The part is the upper half of a drone's folding arm; a separate cover closes it from below at z -13.3. Datum: hinge axis, x along the arm, z = 0 at the top of the motor.

- Hinge: a 5 mm post. The body's lower face lies at z -14.6; above, a 7.2 mm collar at z -2.32 squeezes an O-ring of 1.2 mm cord onto the arm, and the roof's edge lies over the arm's root at z -2.9. Open, the arm's side stops on an edge at y -7.8.
- A sprung nose of 1.25 mm radius seats 6.8 mm from the axis, at 209° open and 93.5° folded.
- Motor axis at (78.5, -2.3), seat at z -10, three M1.6 screws on a 10 mm circle, one at 90°, from below. Its 6.5 mm tube passes through the seat. The rotor is 18 mm across and reaches down to z -6.4.
- Six leads up to 0.8 mm thick run to the hinge and rise there round 151°: three from the motor and two from a lamp in the cover at x 43.5, all five in the motor's 6.6 x 1.2 mm plug, and one from an antenna in the cover's leg.
- Landing: 11 N upward, 88 mm from the hinge, on the cover's leg. At the seam the leg lies 6.8 to 12.6 mm from the motor's axis, at -27.5°, and is 10.6 mm wide.

Make 100,000 a year, for dry outdoor use.

Leads have to be laid in, so the arm is a channel open below, moulded in PC-ABS for toughness in knocks. It is 11 mm wide with 1.2 mm walls and rounded top edges.

Bending decides the depth. 11 N x 80 mm gives 880 N mm at the root; the channel alone has a section modulus of about 55 mm³, so it sees about 16 MPa before the cover helps.

At the hinge the channel ends in a 12.4 mm eye with a 5.2 mm bore. Two V-notches in its rim take the sprung nose, with ribs behind them that make up the 0.4 mm of wall left there to 0.7 mm. The leads turn round an inner sleeve and rise through a curved slot, 1.1 mm wide; a gate from the bore to the slot lets the plug through edgewise.

The motor sits in a 20 mm pod. The pod's rim stops at z -6.7, under the rotor, and the beam's end is cut back to leave 0.5 mm round it. Two bosses at x 31 and 56 take the cover's screws.

CAD program (CadQuery, mm):

```python
"""Front left arm."""

import math
import cadquery as cq

WALL = 1.2
DRAFT = 1.0
FINE_DRAFT = 0.6
PLAY = 0.1                                              # a side, between mouldings
SMALL_SCREW = dict(pilot=1.1, boss=3.2)

ANGLE = -29                                             # open, from +X
FOLD = 115.5
LENGTH = 78.5                                           # hinge to motor
OFFSET = -2.3                                           # of the beam from the hinge
TOP = -2.1
ROOT_TOP = -3.2
ROOT_BOTTOM = -14.5
STEP = 21                                               # where the root ends, which is lower to pass under the body's roof
HEEL = (2, -7.8)                                        # the root's outer corner

ARM_W, ARM_BOTTOM, ARM_EDGE_R = 11, -14.5, 2
ARM_SEAM = ARM_BOTTOM + WALL
POD_D, POD_TOP, MOTOR_SEAT = 20, -6.7, -10
KNUCKLE_D = 12.4
SLEEVE_D = 7.2
POST_D = 5
BORE_LEAD_IN = 0.25
LEAD_R, LEAD_SLOT, LEAD_ARC = 4.35, 1.1, 60             # the leads' way through the knuckle
PLUG_GATE, PLUG_WINDOW = 1.6, 7.4                       # pass the loom's 6.6 x 1.2 plug at the knuckle and at the pod
COVER_SCREWS = (31, 56)
COVER_SEAT = -10.2
LEG_TURN = -27.5
LEG_TOP = (6.8, 12.6, 10.6)
LEG_KNEE_Z = -11
BOW_NOSE_R = 1.25
NOTCH_AT, NOTCH_FLOOR, NOTCH_BACK = 6.8, 5.5, 4.8      # radii of the seated nose's centre, the V-notch's floor and the rib behind it
BELL_D = 18
TUBE_D = 6.5
MOUNT_TURN = 90
MOUNT_PCD = 10
MOUNT_THREAD = 1.6

ORIGIN, Z_AXIS = (0, 0, 0), (0, 0, 1)


def slope(angle):
    return math.tan(math.radians(angle))


def polar(r, angle):
    return r * math.cos(math.radians(angle)), r * math.sin(math.radians(angle))


def span(x0, x1, y0, y1):
    return [(x1, y0), (x1, y1), (x0, y1), (x0, y0)]


def inset(corners, by):
    """The counterclockwise outline moved inward."""
    points = [cq.Vector(x, y) for x, y in corners]
    moved = []
    for k, p in enumerate(points):
        a = (p - points[k - 1]).normalized()
        b = (points[(k + 1) % len(points)] - p).normalized()
        q = p + cq.Vector(-a.y - b.y, a.x + b.x) * (by / (1 + a.dot(b)))
        moved.append((q.x, q.y))
    return moved


def pad(corners, z0, z1, draft=DRAFT):
    """An outline drawn from z0 to z1, narrowing by its draft: a wall, rib or pocket."""
    return (
        cq.Workplane("XY", origin=(0, 0, z0))
        .polyline(corners).close()
        .workplane(offset=z1 - z0)
        .polyline(inset(corners, abs(z1 - z0) * slope(draft))).close()
        .loft(ruled=True)
    )


def post(d, z0, z1, draft=FINE_DRAFT, x=0.0, y=0.0):
    """A boss or cored hole, d across at z0, narrowing to z1 by its draft."""
    h = abs(z1 - z0)
    cone = cq.Solid.makeCone(d / 2, d / 2 - h * slope(draft), h, cq.Vector(x, y, z0), cq.Vector(0, 0, z1 - z0))
    return cq.Workplane(obj=cone)


def heel_outline():
    """The wedge that trims the beam's root, its outer side a tangent on the knuckle."""
    u, v = HEEL
    x, y = polar(KNUCKLE_D / 2 - 0.25, math.degrees(math.atan2(v, u) - math.acos(KNUCKLE_D / 2 / math.hypot(u, v))))
    back = (-3, OFFSET + ARM_W / 2)
    one, other = ((2 * p - x, 2 * q - y) for p, q in (HEEL, back))
    return [(x, y), one, (2 * LENGTH, one[1]), (2 * LENGTH, other[1]), other]


def leg_section(size, z, wall=0.0):
    inner, outer, w = size
    return (
        cq.Sketch()
        .rect(outer - inner - 2 * wall, w - 2 * wall)
        .vertices().fillet(max(1.3 - wall, 0.2))
        .moved(cq.Location(cq.Vector((inner + outer) / 2, 0, z)))
    )


def arm_form(wall=0.0):
    """The arm as a solid; with a wall, the room inside it."""
    low, under_motor = ARM_SEAM - wall, MOTOR_SEAT - wall
    half, height = ARM_W / 2 - wall, TOP - wall - low
    narrow = half - height * slope(DRAFT)
    root_space = (
        cq.Workplane("XZ")
        .polyline([(-20, ROOT_TOP - wall), (STEP, ROOT_TOP - wall), (STEP + 2, TOP + 0.3 - wall), (STEP + 2, 5), (-20, 5)])
        .close()
        .extrude(60, both=True)
    )
    form = (
        cq.Workplane("YZ", origin=(-KNUCKLE_D / 2, OFFSET, low))
        .polyline([(-half, 0), (half, 0), (narrow, height), (-narrow, height)])
        .close()
        .extrude(LENGTH + KNUCKLE_D / 2)
        .edges("|X").edges(">Z").fillet(ARM_EDGE_R - wall)
        .intersect(pad(inset(heel_outline(), wall), low, 0))
        .cut(root_space)
    )

    pod_top = under_motor if wall else POD_TOP
    form = (
        form
        .cut(post(BELL_D + 1 + 2 * wall, pod_top, 5, DRAFT if wall else -DRAFT, LENGTH, OFFSET))
        .union(post(POD_D - 2 * wall, low, pod_top, DRAFT, LENGTH, OFFSET))
        .union(post(KNUCKLE_D - 1.8 * wall, low, ROOT_TOP - wall, DRAFT))
    )

    # the knee over the leg
    knee = (LEG_TOP[0] - 2, *LEG_TOP[1:])
    sections = [leg_section(knee, low, wall), leg_section(knee, LEG_KNEE_Z - wall / 2, wall + 0.05)]
    if not wall:
        sections.append(leg_section((5, POD_D / 2 - 0.3, LEG_TOP[2] - 2), POD_TOP - 0.4))
    return form.union(
        cq.Workplane("XY")
        .placeSketch(*sections)
        .loft(ruled=True)
        .rotate(ORIGIN, Z_AXIS, LEG_TURN)
        .translate((LENGTH, OFFSET, 0))
    )


LEAD_ANGLE = 180 - ANGLE - FOLD / 2                     # where the leads leave the knuckle: inside the body, open or folded
NOTCH_TURNS = (180 - ANGLE, 180 - ANGLE - FOLD)         # where the detent's nose meets the knuckle: open, folded


def make_arm():
    """An open channel with the knuckle at one end and the motor's pod at the other."""
    part = arm_form().cut(arm_form(WALL))
    part = part.union(post(SLEEVE_D + 0.1, ARM_SEAM, ROOT_TOP - WALL / 2, -FINE_DRAFT))

    # ribs behind the detent's notches
    rib = pad(span(NOTCH_BACK, NOTCH_FLOOR + 0.1, -1.3, 1.3), ROOT_BOTTOM, ROOT_TOP - WALL / 2, -FINE_DRAFT)
    for turn in NOTCH_TURNS:
        part = part.union(rib.rotate(ORIGIN, Z_AXIS, turn))
    part = part.cut(cq.Workplane("XY", origin=(0, 0, ARM_SEAM)).rect(240, 120).extrude(-20))
    part = part.cut(post(POST_D + 2 * PLAY, ROOT_TOP, ARM_BOTTOM, -FINE_DRAFT))

    # slot for the leads
    inner, outer, half = LEAD_R - LEAD_SLOT / 2, LEAD_R + LEAD_SLOT / 2, LEAD_ARC / 2
    slot = (
        cq.Workplane("XY", origin=(0, 0, ROOT_TOP))
        .moveTo(*polar(outer, -half))
        .threePointArc((outer, 0), polar(outer, half))
        .tangentArcPoint(polar(inner, half), relative=False)
        .threePointArc((inner, 0), polar(inner, -half))
        .tangentArcPoint(polar(outer, -half), relative=False)
        .close()
        .extrude(-WALL)
    )
    part = part.cut(slot.rotate(ORIGIN, Z_AXIS, LEAD_ANGLE))
    part = part.cut(post(POST_D + 2 * PLAY + 2 * BORE_LEAD_IN, ROOT_TOP, ROOT_TOP - 2 * BORE_LEAD_IN, 45))

    # a gate from the bore to the slot: the plugs go through both, edgewise
    gate = pad(span(0, LEAD_R, -PLUG_GATE / 2, PLUG_GATE / 2), ROOT_TOP, ARM_SEAM, -FINE_DRAFT)
    part = part.cut(gate.rotate(ORIGIN, Z_AXIS, LEAD_ANGLE))

    # V-notches with flanks at 45 degrees
    apex = NOTCH_AT - BOW_NOSE_R * math.sqrt(2)
    rim = KNUCKLE_D / 2 + 0.3
    notch = pad(
        [(NOTCH_FLOOR, apex - NOTCH_FLOOR), (rim, apex - rim), (rim, rim - apex), (NOTCH_FLOOR, NOTCH_FLOOR - apex)],
        ROOT_BOTTOM, 0, -FINE_DRAFT,
    )
    for turn in NOTCH_TURNS:
        part = part.cut(notch.rotate(ORIGIN, Z_AXIS, turn))

    for u in COVER_SCREWS:
        part = part.union(post(SMALL_SCREW["boss"], COVER_SEAT + WALL, TOP - WALL / 2, -DRAFT, u, OFFSET))
        part = part.cut(post(SMALL_SCREW["pilot"] + 0.05, COVER_SEAT + WALL, TOP - WALL, x=u, y=OFFSET))

    # motor seat
    part = part.cut(post(POD_D - 2 * WALL - 0.2, MOTOR_SEAT, 0, -DRAFT, LENGTH, OFFSET))
    seat = (LENGTH, OFFSET, MOTOR_SEAT)
    through = ARM_SEAM - MOTOR_SEAT
    tube = cq.Workplane("XY", origin=seat).circle((TUBE_D + PLAY) / 2).extrude(through)
    mounts = (
        cq.Workplane("XY", origin=seat)
        .polarArray(MOUNT_PCD / 2, MOUNT_TURN, 360, 3)
        .circle((MOUNT_THREAD + 0.2) / 2)
        .extrude(through)
    )
    # window for the motor's leads and their plug
    window = (
        cq.Workplane("XY", origin=seat)
        .moveTo(-7, 0)
        .rect(2, PLUG_WINDOW)
        .extrude(through)
        .edges("|Z").fillet(0.7)
    )
    return part.cut(tube).cut(mounts).cut(window)


result = make_arm()
```
